- Holds a twin hose clamp above and beside a robot's forearm, so that two air hoses hang clear of it.
- Datum: the centre of a machined pad on top of the forearm; x forward, y left, z up.
- Pad: 90 × 80 mm, with four M8 threads at x = ±30, y = ±25.
- Clamp: a block of 96 × 30 mm. Its back lies on a vertical face at y = −90, centred at x = 97, z = 176, with its front end turned up by 30°. Two M6 screws 76 mm apart go through it and take nuts behind.
- Load: two 21 mm hoses, hanging 2.2 m each. Allow 200 N in any direction for weight and jerks.
- Radiant heat, scale and constant motion.
- 300 a year.

The pad is level and the clamp's face is upright, so one piece of plate with one square bend joins them. I cut it from 8 mm S355 by laser, bend it once, tumble it and powder coat it.

The foot is 90 mm wide, like the pad, and has four 9 mm holes. The bend has an inside radius of 16 mm, twice the thickness. From there the upright leans forward to the clamp and ends in a square-cut tip set at the clamp's 30°, with two 6.6 mm holes.

A sideways jerk is the worst load, since it bends the plate across its thickness. At the bend 200 N × 0.17 m = 34 N m act on a section of 90 × 8 mm, whose modulus is 960 mm³. That gives about 35 MPa. The clamp also stands 97 mm ahead of the bend's middle, so the jerk twists the plate with 200 N × 0.097 m = 19 N m, which adds about 11 MPa of shear. Together they come to an equivalent stress of about 40 MPa, low enough for a load that repeats at every stroke. No rib or weld is needed.

The part in FreeCAD (millimetres):

```python
"""Hose holder. The centre of the pad, the brief's datum, lies at (5, 0, 304) here; the axes point the same ways."""

import FreeCAD as App
import Part
from FreeCAD import Vector
import math

CLEAR = {3: 3.4, 4: 4.5, 5: 5.5, 6: 6.6, 8: 9, 10: 11, 12: 13.5, 16: 17.5, 20: 22, 24: 25}  # ISO 273


def corners(w, h):
    return [(i * w / 2, j * h / 2) for i in (-1, 1) for j in (-1, 1)]


def pair(distance):
    return [(-distance / 2, 0), (distance / 2, 0)]


TOP_PAD = App.Placement(Vector(5, 0, 304), App.Rotation())
TOP_SCREWS = corners(60, 50)
HOLDER_AT, HOLDER_T = (102, -110, 480), 8  # the twin clamp that the braided hoses hang from
TWIN_CLAMP = (96, 30, 40, 76, 30)  # length, width, height, screw centres, hose centres


def drills(plane, points, d, depth):
    """A pattern of through holes under a plane."""
    return [Part.makeCylinder(d / 2, depth + 2, Vector(u, v, -depth - 1)).transformed(plane.toMatrix()) for u, v in points]


HOLDER_TURN = 30
HOLDER_FACE = App.Placement(
    Vector(HOLDER_AT[0], HOLDER_AT[1] + TWIN_CLAMP[2] / 2, HOLDER_AT[2]),
    App.Rotation(Vector(1, 0, 0), 90) * App.Rotation(Vector(0, 0, 1), HOLDER_TURN),
)
HOLDER_FOOT, HOLDER_BEND_R = (TOP_PAD.Base.x - 45, TOP_PAD.Base.x + 45, 40), 16  # x limits, reach past the middle plane
HOLDER_KNEE = TOP_PAD.Base.z + HOLDER_T + HOLDER_BEND_R


def holder_arm():
    """The upright of the hose holder as (x, z), from the end of its bend."""
    tip = [HOLDER_FACE.multVec(Vector(u, v, 0)) for u, v in ((-56, -24), (56, -24), (56, 24))]
    rear, front, _ = HOLDER_FOOT
    return [(front, HOLDER_KNEE), (front, HOLDER_KNEE + 40), *[(p.x, p.z) for p in tip], (rear, HOLDER_KNEE + 70), (rear, HOLDER_KNEE)]


rear, front, toe = HOLDER_FOOT
outer, floor, outside_r = HOLDER_FACE.Base.y, TOP_PAD.Base.z, HOLDER_BEND_R + HOLDER_T
bend_y = outer + outside_r


def on_bend(r, angle):
    """A point of the bend's section, at a radius and an angle from +Y."""
    a = math.radians(angle)
    return Vector(rear, bend_y + r * math.cos(a), HOLDER_KNEE + r * math.sin(a))


# the foot and its bend
outside = [on_bend(outside_r, a) for a in (270, 225, 180)]
inside = [on_bend(HOLDER_BEND_R, a) for a in (180, 225, 270)]
toe_low, toe_high = Vector(rear, toe, floor), Vector(rear, toe, floor + HOLDER_T)
profile = Part.Wire([
    Part.LineSegment(toe_low, outside[0]).toShape(),
    Part.Arc(*outside).toShape(),
    Part.LineSegment(outside[2], inside[0]).toShape(),
    Part.Arc(*inside).toShape(),
    Part.LineSegment(inside[2], toe_high).toShape(),
    Part.LineSegment(toe_high, toe_low).toShape(),
])
foot = Part.Face(profile).extrude(Vector(front - rear, 0, 0))

# the upright
points = [Vector(x, outer, z) for x, z in holder_arm()]
arm = Part.Face(Part.makePolygon(points + points[:1])).extrude(Vector(0, HOLDER_T, 0))

holder = foot.fuse(arm).removeSplitter()
pad_top = TOP_PAD * App.Placement(Vector(0, 0, HOLDER_T), App.Rotation())
holder = holder.cut(
    drills(pad_top, TOP_SCREWS, CLEAR[8], HOLDER_T)
    + drills(HOLDER_FACE, pair(TWIN_CLAMP[3]), CLEAR[6], HOLDER_T)
)

result = holder
Part.show(result)
```
